Under a UAV's frame hangs a removable belly cover, and the payload hangs from that cover. Four of these parts carry the cover from the frame's lower deck.

Heights count down from the deck's underside.
- Top end: meets the deck at a 4.5 mm hole. An M4 screw comes down through 2.5 mm of sheet.
- Bottom end: takes an M4 screw up through the 1.5 mm cover, undone at each service.
- The body's belly skin ends 52.5 mm down. A 3 mm foam gasket between skin and cover must be squeezed by 30%, no more, however hard the screws are tightened.
- Load: 10 kg of payload at 10 g, shared by four, is 245 N of pull each.
- A rubber bush 20 mm in diameter has its centre 17.5 mm away. It stands on the cover, and the payload's pull comes in through it.
- 600 a year.

The length comes from the gasket. Squeezed by 30% it is 2.1 mm thick, so the cover's top lies 52.5 + 2.1 = 54.6 mm below the deck. A post of exactly that length lets the screws clamp metal on metal, and the foam sees only its set squeeze.

I turn it from 8 mm 6061-T6 bar, face both ends, tap them and anodise it. Round bar needs no other shaping, and 8 mm leaves 3.5 mm beside the bush.

A round post has no shape that keeps it from turning, and no spanner reaches it behind the cover. With the same nylon locking patch on both screws, a tight cover screw, as it is undone, could turn the post loose from the deck screw, which carries the payload. So only the cover screw has the patch. The deck screw stays in at service, and its thread has a dry coat of encapsulated adhesive, which is crushed as the screw is driven and sets within a day. That joins screw and post: should a cover screw stick, a key in the deck screw's head, from above, helps to hold the post. At each service, while the cover is off, the deck screw is checked for tightness from above, and one that turns is replaced by a newly coated one. Liquid threadlocker won't do: it would craze the PC-ABS belly skin.

Each end has 9 mm of M4 thread with a little core hole below it, so the middle stays solid. The weakest section is the ring round the thread: π/4 x (8² - 4²) = 38 mm², which gives 245 / 38 = 6.5 MPa of plain pull. But the pull comes in at the bush, and the thin cover can pass its whole moment on to the post: 245 x 17.5 = 4290 N mm. The ring's section modulus is π/32 x (8⁴ - 4⁴) / 8 = 47 mm³, so bending adds 91 MPa. Together that is 98 MPa, and 6061-T6 yields at 240 MPa or more, so the post holds. The 0.3 mm chamfers take the sharp edges off the ends.

CAD program (FreeCAD, mm):

```python
"""Payload post. Z runs up from its lower end, which stands on the cover; the deck's underside is at z = 54.6.

BELLY, COVER_TOP and DECK_TOP are heights from midway between the frame's two decks."""

import FreeCAD as App
import Part
from FreeCAD import Vector

UP = Vector(0, 0, 1)
DOWN = Vector(0, 0, -1)
PITCH = {2.5: 0.45, 3: 0.5, 4: 0.7, 5: 0.8, 6: 1, 8: 1.25}
CORE = {2.5: 2.05, 3: 2.5, 4: 3.3, 5: 4.2, 6: 5, 8: 6.8}
BELLY = (-84, 168, 84, 48, -70)
COVER_GAP = 2.1
COVER_TOP = BELLY[0] - COVER_GAP
DECK_T = 1.5
DECK_GAP = 60
DECK_TOP = DECK_GAP / 2 + DECK_T
PAYLOAD_POST_D = 8
PAYLOAD_POST = -COVER_TOP - DECK_TOP


def drilled(bores):
    """The room that these holes take. A blind thread has two pitches of core hole under it."""
    rooms = []
    for at, along, d, depth in bores:
        core, floor = CORE[d] / 2, depth + 2 * PITCH[d]
        rooms.append(Part.makeCylinder(d / 2, depth + 1, at - along, along))
        rooms.append(Part.makeCylinder(core, floor, at, along))
        rooms.append(Part.makeCone(core, 0, 0.6 * core, at + along * floor, along))
    return rooms


POST_THREAD = {3: 7.5, 4: 9}


def post_holes(length, thread):
    return [(Vector(0, 0, 0), UP, thread, POST_THREAD[thread]), (Vector(0, 0, length), DOWN, thread, POST_THREAD[thread])]


d = PAYLOAD_POST_D
length = PAYLOAD_POST
thread = 4  # the deck's screw is glued in by its dry coat; the cover's has a nylon patch, and comes out at service

part = Part.makeCylinder(d / 2, length)
part = part.makeChamfer(0.3, [e for e in part.Edges if isinstance(e.Curve, Part.Circle)])
for room in drilled(post_holes(length, thread)):
    part = part.cut(room)

result = part.removeSplitter()
Part.show(result)
```
